Two tubes carry the tail of a drone, one behind each boom, and unplug for transport.

Interfaces, measured from the tube's front end:
- It slides 120 mm into a socket of 32.2 mm bore, up to a stop. A vertical M5 bolt crosses it 100 mm back.
- A round connector, 29.9 mm across, is bonded inside the front end. Servo leads run on through the tube.
- The fin fits over the rear end with a 32.3 mm bore. A horizontal M5 screw crosses it 545 mm back, and the fin's seat ends 25 mm further on.
- A plug, 29.9 mm across and 18 mm long, is bonded inside the tube round that screw, and keeps it from crushing the wall. The leads pass through the plug beside the screw.

The tail brings up to 100 N to each tube, in any direction, 420 mm behind the socket's mouth. The joint is taken apart after most working days, in grit and damp. Annual need: 120.

The joint wears more than the tube bends, and that decides the material. Carbon tube would weigh 86 g against 150 g, but cross bolts bear on its thin wall and grit wears it each time it slides home. I take 6061-T6 aluminium tube, 32 mm outside and 30 mm inside, saw it to 570 mm, drill it and paint it black behind the socket. The front 120 mm stay bare: the socket leaves only 0.1 mm all round, which paint could fill, and grit would scrape it off.

At the socket's mouth the bending moment is 100 N x 420 mm = 42 N·m. Divided by the tube's 732 mm³ that is 57 MPa, far below the alloy's yield of about 240.

Two cross holes of 5.2 mm take the M5 bolts. They are at right angles to each other, so they are drilled in a jig: an error in their angle would twist the fin. The rear hole is past the tail load, where hardly any bending is left. The front one lies only 20 mm inside the socket, which takes up the moment over its 120 mm: 42 N·m x 100/120 = 35 N·m is left there, or 48 MPa. When the tail loads the tube up or down, the hole's edge raises that about threefold, to some 144 MPa. This is the tube's highest stress, and still below 240.

CAD program (CadQuery, mm):

```python
"""Tail tube. Its z runs forward from the rear end and its x points up; names with X hold stations along the aircraft."""

import cadquery as cq

SOCKET_STOP_X = -905
COLLAR_BOLT_X = -1005
TAIL_TUBE = (32, 30)
TAIL_TUBE_END = -1475
TAIL_BOLT_XS = (-1450, -1580)

TAIL_TUBE_LENGTH = SOCKET_STOP_X - TAIL_TUBE_END
TAIL_TUBE_HOLES = [(COLLAR_BOLT_X - TAIL_TUBE_END, "YZ"), (TAIL_BOLT_XS[0] - TAIL_TUBE_END, "XZ")]


def make_tail_tube():
    piece = cq.Workplane("XY").circle(TAIL_TUBE[0] / 2).circle(TAIL_TUBE[1] / 2).extrude(TAIL_TUBE_LENGTH)
    for z, plane in TAIL_TUBE_HOLES:
        piece = piece.cut(cq.Workplane(plane, origin=(0, 0, z)).circle(5.2 / 2).extrude(20, both=True))
    return piece


result = make_tail_tube()
```
